Two identical side rails, 3,000 a year, form the back frame of an outdoor folding deck chair; the lower end of each is a front foot. Measured up the rail from the main pivot, a foot stretcher joins the inner face at -324 mm and a head bar at 845 mm, both with round-ended tenons of 31.8 x 13.8 x 16 mm, long side along the rail; at 0 an 8 mm sleeve enters 13.6 mm from the inner face to meet an M6 bolt with a 6 mm square neck, 4 mm long, from outside, and at 426 mm another such sleeve passes right through, its 15 x 2 mm head on the inner side, where a seat rail folds past with a 2.4 mm gap. The foot stands up to 259 mm in front of the main pivot and takes up to 540 N, 21.4 mm is free for the thickness, and a folded bar lies across the frame from 890 mm up.

Bending at the main pivot governs: 540 N x 259 mm = 140 Nm. Acacia of 40 x 21 mm, less an 8.3 mm hole on its centreline, has a modulus of about 5,550 mm³ and sees 25 MPa, a third of what clear wood bears. The grain runs along the rail and must be free of knots there.

The rail ends at 884 mm, 6 mm short of the folded bar, and at -378 mm below. Its ends are crowned and its edges eased.

The two pivot holes differ. The main one has a 6.2 mm square seat, 4 mm deep, in the outer face, so the bolt can't turn. The upper one has a recess 15.5 mm wide and 2 mm deep in the inner face; a head left proud would clear the passing seat rail by only 0.4 mm.

Everything is CNC-routed and drilled. The round-ended mortises are 16.5 mm deep and leave 4.5 mm of wood. The piece is oiled only after the frame is glued, since oil in the mortises would keep the glue from holding the tenons.

The model, in CadQuery:

```python
"""Back rail."""

import cadquery as cq

RAIL_T = 21
BACK_D = 40
BACK_ENDS = (-378, 884)
CROWN_R, CORNER_R, EDGE_R = 55, 3, 2
PROP_AT = 426  # the prop's pivot on the back rail
HEAD_AT = 845
FOOT_AT = -324
MORTISE_W, MORTISE_T, MORTISE_DEPTH = 32, 14, 16.5  # a round-ended slot
NECK_L, NECK_R, NECK_SEAT = 4, 1.5, 6.2
NUT_HEAD_H = 2
RECESS_D = 15.5
PIVOT_HOLE = 8.3

length = BACK_ENDS[1] - BACK_ENDS[0]
middle = sum(BACK_ENDS) / 2

# crowned ends
crown = cq.Workplane("XY").center(middle, 0).slot2D(length, 2 * CROWN_R).extrude(-RAIL_T)

body = (
    cq.Workplane("XY")
    .center(middle, 0)
    .rect(length, BACK_D)
    .extrude(-RAIL_T)
    .intersect(crown)
    .edges("|Z")
    .fillet(CORNER_R)
    .faces("<Z or >Z")
    .edges()
    .fillet(EDGE_R)
)

top = cq.Workplane("XY")
body = (
    body.copyWorkplane(top)
    .pushPoints([(FOOT_AT, 0), (HEAD_AT, 0)])
    .slot2D(MORTISE_W, MORTISE_T)
    .cutBlind(-MORTISE_DEPTH)
    .copyWorkplane(top)
    .pushPoints([(PROP_AT, 0)])
    .cboreHole(PIVOT_HOLE, RECESS_D, NUT_HEAD_H)
    .copyWorkplane(top)
    .pushPoints([(0, 0)])
    .hole(PIVOT_HOLE, RAIL_T - NECK_L)
)

neck = (
    cq.Workplane("XY", origin=(0, 0, -RAIL_T))
    .rect(NECK_SEAT, NECK_SEAT)
    .extrude(NECK_L)
    .edges("|Z")
    .fillet(NECK_R)
)

result = body.cut(neck)
```
